Part of a camera boom: it turns on an upright pin and carries a lifting parallelogram. Datum: underside z = 0, upright axis x = y = 0, links toward +x.

- Upright pin from below: spigot Ø25.94 x 18, bonded, bored 11 mm for a camera lead. A Ø8 stop pin enters beside it at x = 21, 7 mm deep.
- Link pivots: Ø8 cross pins at x = 56, z = 9 and 33.
- The lower link straddles this part, 32.6 mm inside; the upper is 42 mm inside.
- A gas spring's eye, 13.6 wide, sits on the lower pin.
- The upper link stops at 40° down, when its web, 10 mm above its pivot line, lands on this part.
- The lead turns from the pin toward the links; a hook must reach the corner.
- Worst load: about 3 kN on the upper pin.
- 50 a year.

At 50 a year, with reamed holes in two directions, I mill it from a 6061-T6 block.

A round end of Ø60 surrounds the pin's seat. Toward the links it narrows to a fork 32 mm wide, 0.3 mm clear of the lower link on each side. The slot is 14 mm and takes the spring's eye. Each cheek is then 9 mm, and 3 kN on an 8 mm pin bears with 3000 / (8 x 18) = 21 MPa. The pin holes are reamed to 7.98 mm for a press fit.

The block is 42 mm high. Its nose is cut to a 40° slope, so the upper link's web lands flat on it and needs no separate stop.

The pin's seat runs up to z = 37, well past the spigot, to give the lead room to turn. A 12 mm hole at z = 29, drilled from the back through to the slot, leads it on and lets a hook in.

The model, in FreeCAD:

```python
"""Elbow knuckle."""

import math
import FreeCAD as App
import Part
from FreeCAD import Vector

X, Y, Z = Vector(1, 0, 0), Vector(0, 1, 0), Vector(0, 0, 1)
LEAD = 0.5  # lead-in chamfer of bores and spigots


def sin(degrees):
    return math.sin(math.radians(degrees))


def cos(degrees):
    return math.cos(math.radians(degrees))


def outline(corners):
    """A face from its corners: (u, v) is sharp, (u, v, r) is rounded."""
    ends, edges = [], []
    for before, here, after in zip([corners[-1], *corners], corners, [*corners[1:], corners[0]]):
        p, r = Vector(here[0], here[1], 0), here[2] if len(here) > 2 else 0
        if r == 0:
            ends.append((p, None, p))
            continue
        a = (Vector(before[0], before[1], 0) - p).normalize()
        b = (Vector(after[0], after[1], 0) - p).normalize()
        half = a.getAngle(b) / 2
        back = r / math.tan(half)
        middle = p + (a + b).normalize() * (r / math.sin(half) - r)
        ends.append((p + a * back, middle, p + b * back))
    for (start, middle, end), following in zip(ends, [*ends[1:], ends[0]]):
        if middle is not None:
            edges.append(Part.Arc(start, middle, end).toShape())
        if (following[0] - end).Length > 1e-6:
            edges.append(Part.LineSegment(end, following[0]).toShape())
    return Part.Face(Part.Wire(edges))


def side_view(corners, y=0):
    """An outline in (x, z)."""
    return outline(corners).rotated(Vector(0, 0, 0), X, 90).translated(Vector(0, y, 0))


def box_corners(x0, x1, y, r=0):
    """A rectangle about the x axis, with corner radius r."""
    return [(x0, -y, r), (x1, -y, r), (x1, y, r), (x0, y, r)]


BOOM_HIGH = 42
BOOM_END = 60
LIFT_PIVOT = 56
LIFT_DOWN = 40
PIN_SPIGOT = 26
STOP_RADIUS = 21
STOP_D = 8
STOP_SEAT = STOP_D + 0.03  # the stop pins are bonded
LEAD_HOLE = 12
LEAD_HIGH = 29


def pin_seat():
    bore = Part.makeCylinder(PIN_SPIGOT / 2, LEAD_HIGH + 8)
    return bore.fuse(Part.makeCone(PIN_SPIGOT / 2 + LEAD, PIN_SPIGOT / 2, LEAD))


def stop_key_hole():
    """The stop pin runs on through the boom pin's collar into this hole, and keys the two."""
    return Part.makeCylinder(STOP_SEAT / 2, 8 + 1, Vector(STOP_RADIUS, 0, -1))


LIFT_PIN, LIFT_PINS = 8, (9, 33)  # diameter, and heights in a knuckle
FORK_HALF, FORK_SLOT, FORK_NOSE, FORK_CHIN = 16, 14, 20, 12
LIFT_TOP, LIFT_WEB = 14, 4  # upper link, from the line of its pivots


def knuckle_plan():
    r, fillet = BOOM_END / 2, 8.5
    end = LIFT_PIVOT + FORK_NOSE + 1
    # centre of the fillet between the round end and the fork
    cy = FORK_HALF + fillet
    cx = math.sqrt((r + fillet) ** 2 - cy ** 2)
    centre = Vector(cx, cy, 0)
    on_fork = Vector(cx, FORK_HALF, 0)
    on_round = centre * (r / (r + fillet))
    middle = centre + ((on_fork - centre) + (on_round - centre)).normalize() * fillet

    def below(p):
        return Vector(p.x, -p.y, 0)

    return Part.Face(Part.Wire([
        Part.LineSegment(Vector(end, -FORK_HALF, 0), Vector(end, FORK_HALF, 0)).toShape(),
        Part.LineSegment(Vector(end, FORK_HALF, 0), on_fork).toShape(),
        Part.Arc(on_fork, middle, on_round).toShape(),
        Part.Arc(on_round, Vector(-r, 0, 0), below(on_round)).toShape(),
        Part.Arc(below(on_round), below(middle), below(on_fork)).toShape(),
        Part.LineSegment(below(on_fork), Vector(end, -FORK_HALF, 0)).toShape(),
    ]))


def knuckle_side(stop):
    """The upper link's web comes to lie on the slope of its nose, at that angle."""
    web, top, nose = LIFT_TOP - LIFT_WEB, BOOM_HIGH - LIFT_PINS[1], LIFT_PIVOT + FORK_NOSE
    return [(-BOOM_END / 2 - 1, 0), (LIFT_PIVOT + FORK_CHIN, 0, 5), (nose, LIFT_PINS[1] + (web - FORK_NOSE * sin(stop)) / cos(stop), 2),
            (LIFT_PIVOT + (web - top * cos(stop)) / sin(stop), BOOM_HIGH, 8), (-BOOM_END / 2 - 1, BOOM_HIGH)]


def fork_slot(start=BOOM_END / 2):
    return outline(box_corners(start, LIFT_PIVOT + FORK_NOSE + 10, FORK_SLOT / 2, 6.5))


def knuckle(stop):
    """About its upright pin, with the fork toward +x."""
    body = knuckle_plan().extrude(Z * BOOM_HIGH)
    side = side_view(knuckle_side(stop), BOOM_END).extrude(Y * (-2 * BOOM_END))
    slot = fork_slot().extrude(Z * BOOM_HIGH)
    return body.common(side).cut(slot)


def fork_holes(x):
    return [Part.makeCylinder((LIFT_PIN - 0.02) / 2, 2 * FORK_HALF + 2, Vector(x, -FORK_HALF - 1, z), Y) for z in LIFT_PINS]


lead_hole = Part.makeCylinder(LEAD_HOLE / 2, BOOM_END + 6, Vector(-BOOM_END / 2 - 1, 0, LEAD_HIGH), X)

part = knuckle(LIFT_DOWN).cut(pin_seat())
for hole in [lead_hole, stop_key_hole(), *fork_holes(LIFT_PIVOT)]:
    part = part.cut(hole)

result = part.removeSplitter()
Part.show(result)
```
